- Closes one end of a piston's head above a slotted cylinder, and holds a sprung wiper that presses a dust strip into its groove.
- Datum: bore axis (z 0), middle of the slider (x 0).
- Head: end face at x 53, 33.6 wide, from z 20.6 to 34. M3 threads at y ±13.5, z 27.5. Its hollow, 20.6 wide from z 24.5 to 30.3, is open here.
- Wiper: a plate 33.6 wide with its top at z 20.7. Two fins centred on x 59.2 stand on it up to z 29.5; together they measure 15.2 across and 7.8 along. It must slide up and down only.
- Spring: 5 outside, 3.8 inside, 15.5 free, 1.9 N/mm; 9 N or more is wanted.
- The cylinder's end stands at x 74.5 when the stroke ends.
- Dust, oil, -20 to +80 °C. 4,000 a year.

The spring decides the height inside. For at least 9 N it must be pressed in by about 5 mm, to 10.5, so the pocket's roof is at z 31.2 and the force is 9.5 N. A short pin on the roof centres the coil.

The pocket is 8 × 15.4 mm and guides the wiper's fins with about 0.4 mm to spare. Walls of about 2.3 mm surround it. That shape, with thin walls and a blind pocket, is a moulding, and PA6-GF30 keeps it stiff under the spring.

The cover matches the head's 33.6 mm width and reaches x 65.5, 9 mm short of the cylinder's end. A 4 mm flange takes the two M3 screws. Beyond it the sides are cut back to a hood 20 mm wide, so a screwdriver reaches the heads straight from the end. A pilot, 1.2 mm deep, fits the head's hollow and places the cover before the screws go in.

The model, in FreeCAD:

```python
"""Head cover."""

import math

import FreeCAD as App
import Part
from FreeCAD import Vector

DRAFT = 1
CLEARANCE = {3: 3.4, 4: 4.5, 5: 5.5, 6: 6.6, 8: 9}
HEAD_W = 33.6
HEAD_Z1 = 34
HEAD_X = 53
VOID_W, VOID_Z0, VOID_Z1 = 20.6, 24.5, 30.3
COVER_L, COVER_Z0, COVER_FLANGE_T, COVER_HOOD_W, COVER_SKIRT_T, COVER_NOSE_R = 12.5, 21.5, 4, 20, 1.9, 7
COVER_SCREW_Y = 13.5
COVER_SCREW_Z = 27.5
POCKET_X, POCKET_L, POCKET_W, POCKET_TOP_Z = 59.2, 8, 15.4, 31.2
SPRING_PIN_D, SPRING_PIN_L = 3.5, 2


def outline(u0, v0, u1, v1, radii, w=0):
    """A rectangular wire at height w; radii run counterclockwise from the corner (u0, v0)."""
    corners = [(u0, v0, 1, 1), (u1, v0, -1, 1), (u1, v1, -1, -1), (u0, v1, 1, -1)]
    starts, middles, ends = [], [], []
    for i, ((u, v, su, sv), r) in enumerate(zip(corners, radii)):
        on_side, on_level = Vector(u, v + sv * r, w), Vector(u + su * r, v, w)
        starts.append(on_level if i % 2 else on_side)
        ends.append(on_side if i % 2 else on_level)
        inset = r * (1 - math.sqrt(0.5))
        middles.append(Vector(u + su * inset, v + sv * inset, w))
    edges = []
    for i in range(4):
        if radii[i]:
            edges.append(Part.Arc(starts[i], middles[i], ends[i]).toShape())
        edges.append(Part.LineSegment(ends[i], starts[(i + 1) % 4]).toShape())
    return Part.Wire(edges)


def drafted(place, u0, v0, u1, v1, radii, length, draft):
    """A rectangular block that narrows by draft degrees along its length."""
    d = abs(length) * math.tan(math.radians(draft))
    near = outline(u0, v0, u1, v1, radii)
    far = outline(u0 + d, v0 + d, u1 - d, v1 - d, [r - d if r else 0 for r in radii], length)
    block = Part.makeLoft([near, far], True, True)
    block.Placement = place
    return block


def across(x):
    """The placement across the bore at x; its u and v are y and z."""
    return App.Placement(Vector(x, 0, 0), App.Rotation(Vector(1, 1, 1), 120))


def nose_plan(start, end):
    """The rounded plan that a head cover and its wiper share."""
    return Part.Face(outline(start, -HEAD_W / 2, end, HEAD_W / 2, (0, COVER_NOSE_R, COVER_NOSE_R, 0)))


front, skirt_z = HEAD_X + COVER_L, COVER_Z0 + COVER_SKIRT_T
cover = drafted(across(HEAD_X), -HEAD_W / 2, COVER_Z0, HEAD_W / 2, HEAD_Z1, (0.3, 0.3, 1, 1), COVER_L, DRAFT)
cover = cover.common(nose_plan(HEAD_X, front).extrude(Vector(0, 0, HEAD_Z1)))

# the nose slopes down
slope = Part.Face(Part.makePolygon([
    Vector(front - 4, -HEAD_W, HEAD_Z1),
    Vector(front, -HEAD_W, HEAD_Z1 - 2.5),
    Vector(front, -HEAD_W, HEAD_Z1),
    Vector(front - 4, -HEAD_W, HEAD_Z1),
]))
cover = cover.cut(slope.extrude(Vector(0, 2 * HEAD_W, 0)))

for side in (1, -1):
    u0, u1 = sorted((side * COVER_HOOD_W / 2, side * HEAD_W))
    radii = (2.5, 0, 0, 0) if side > 0 else (0, 2.5, 0, 0)
    notch = drafted(across(HEAD_X + COVER_FLANGE_T), u0, skirt_z, u1, HEAD_Z1 + 2, radii, COVER_L, -DRAFT)
    cover = cover.cut(notch)
    screw = Vector(HEAD_X, side * COVER_SCREW_Y, COVER_SCREW_Z)
    cover = cover.cut(Part.makeCylinder(CLEARANCE[3] / 2, COVER_FLANGE_T, screw, Vector(1, 0, 0)))

# pilot in the head's hollow
pilot_w, pilot_h, pilot_z = VOID_W - 0.3, VOID_Z1 - VOID_Z0 - 0.3, (VOID_Z0 + VOID_Z1) / 2
pilot = drafted(across(HEAD_X), -pilot_w / 2, pilot_z - pilot_h / 2, pilot_w / 2, pilot_z + pilot_h / 2, (1, 1, 1, 1), -1.2, 10)
cover = cover.fuse(pilot).removeSplitter()

# guides the wiper
pocket_top = App.Placement(Vector(POCKET_X, 0, POCKET_TOP_Z), App.Rotation())
pocket = drafted(pocket_top, -POCKET_L / 2, -POCKET_W / 2, POCKET_L / 2, POCKET_W / 2, (0.8, 0.8, 0.8, 0.8), COVER_Z0 - POCKET_TOP_Z, -DRAFT / 2)
cover = cover.cut(pocket)
spring_pin = Part.makeCone(SPRING_PIN_D / 2 - 0.3, SPRING_PIN_D / 2, SPRING_PIN_L, Vector(POCKET_X, 0, POCKET_TOP_Z - SPRING_PIN_L))
cover = cover.fuse(spring_pin).removeSplitter()

result = cover
Part.show(result)
```
